This part ties a two-armed counter robot to its counter and carries everything in its base. Sizes are in mm from the midplane, x across and y rearward. Counter anchors, M12: x ±182, y −45 and 112. Column foot, M8 screws reaching 8 deep: x ±63, y −50 and 26. M4 screws, up to 8 deep: supply (−156, 57.5), (156, 86.5); controller (−172, 135.5), (−60, 168.5); braking resistor, which needs cooling, (108, −64), (92, 14); panel (±42, 177); earth stud (−60, 108); cover blocks x ±189, y −72, 24, 62, 168; stays x ±145, y −52, −28. Circuit board posts, M2.5, 8 deep: x 60 and 166, y 102 and 188. The cover leaves x ±205 and y −96 to 201. The column brings 190 N m forward, about 370 N at each rear anchor. The plate is painted grey; the resistor sits on bare steel with thermal paste, and the earth stud has a toothed collar 9 mm across. Sixty a year; indoors.

The plate has to be a strong floor, a thread for every unit, an earth and a heat sink. Mild steel does all four, if the paint stays off where it must conduct. Before painting, mask the threads, a patch 28 mm across by 90 mm long centred on (100, −25) for the resistor, and a 12 mm circle round the earth stud's hole. At 10 mm thick it takes the 8 mm of thread that the longest screws need, and none reaches the counter. Bending is slight: two anchors pull 740 N at 74 mm behind the column's foot, so 55 N m over a 408 mm width gives about 8 MPa.

The outline is 408 × 292 mm with 16 mm corners, which leaves 1 to 3 mm inside the cover. The laser cuts the outline and the four 13.5 mm anchor holes. The 29 threaded holes go right through, so they can be drilled and tapped from one side in a jig. The plate weighs about 9 kg, low down where it does no harm.

CAD program (build123d, mm):

```python
"""Base plate."""

from build123d import *

CLEAR = {2: 2.4, 2.5: 2.9, 3: 3.4, 4: 4.5, 6: 6.6, 8: 9, 12: 13.5}
BASE_PLATE, BASE_PLATE_Y, BASE_T = (408, 292), 52, 10
ANCHORS = [(x, y) for x in (-182, 182) for y in (-45, 112)]
COLUMN_Y = -12
FOOT_BOLTS = (126, 76)
BASE_R = 16
COVER_BLOCK_X = 189
COVER_BLOCK_Y = (-72, 24, 62, 168)
SLOPE_SCREW_X = 145
STAY_FOOT_Y = (-52, -28)
SUPPLY, SUPPLY_AT = (300, 41, 85), (0, 72)
CONTROLLER, CONTROLLER_AT = (100, 45, 110), (-116, 152)
RESISTOR = (66, 28, 24)
RESISTOR_AT = (100, -25)
POWER_BOARD_AT = (113, 145)
POWER_POSTS = (106, 86)
PANEL_X = 0
PANEL_Y = 192
PANEL_SCREWS = [(-42, -15), (42, -15)]
EARTH_AT = (-60, 108)


def rod(d, z0, z1, on=Plane.XY):
    return Solid.make_cylinder(d / 2, z1 - z0, on.offset(z0))


def cut(*solids):
    add(list(solids), mode=Mode.SUBTRACT)


def drilled(d, depth):
    """A hole down from each current location."""
    cut(rod(d, -depth, 0))


def grid(size):
    return [(x * size[0] / 2, y * size[1] / 2) for x, y in ((-1, -1), (1, -1), (1, 1), (-1, 1))]


def spots(points, z, on=Plane.XY, under=False):
    """Places on a face at height z; under: on a face that looks down."""
    return [on.location * Pos(x, y, z) * Rot(180 * under, 0, 0) for x, y in points]


def feet(box, at=(0, 0)):
    """The two mounting holes of a boxed unit."""
    return [(at[0] + way * (box[0] / 2 + 6), at[1] + way * (box[1] / 2 - 6)) for way in (-1, 1)]


def base_threads():
    """The tapped holes through the base plate, by size."""
    blocks = [(hand * x, y) for x, row in ((COVER_BLOCK_X, COVER_BLOCK_Y), (SLOPE_SCREW_X, STAY_FOOT_Y)) for y in row for hand in (-1, 1)]
    panel = [(PANEL_X + x, PANEL_Y + y) for x, y in PANEL_SCREWS]
    return {8: [(x, COLUMN_Y + y) for x, y in grid(FOOT_BOLTS)],
            4: feet(SUPPLY, SUPPLY_AT) + feet(CONTROLLER, CONTROLLER_AT) + [(RESISTOR_AT[0] - y, RESISTOR_AT[1] + x) for x, y in feet(RESISTOR)] + blocks + panel + [EARTH_AT],
            2.5: [(POWER_BOARD_AT[0] + x, POWER_BOARD_AT[1] + y) for x, y in grid(POWER_POSTS)]}


with BuildPart() as plate:
    with BuildSketch():
        with Locations((0, BASE_PLATE_Y)):
            RectangleRounded(*BASE_PLATE, BASE_R)
        with Locations(ANCHORS):  # M12 anchors into the counter
            Circle(CLEAR[12] / 2, mode=Mode.SUBTRACT)
    extrude(amount=BASE_T)
    for d, points in base_threads().items():
        with Locations(spots(points, BASE_T)):
            drilled(d, BASE_T)

result = plate.part
```
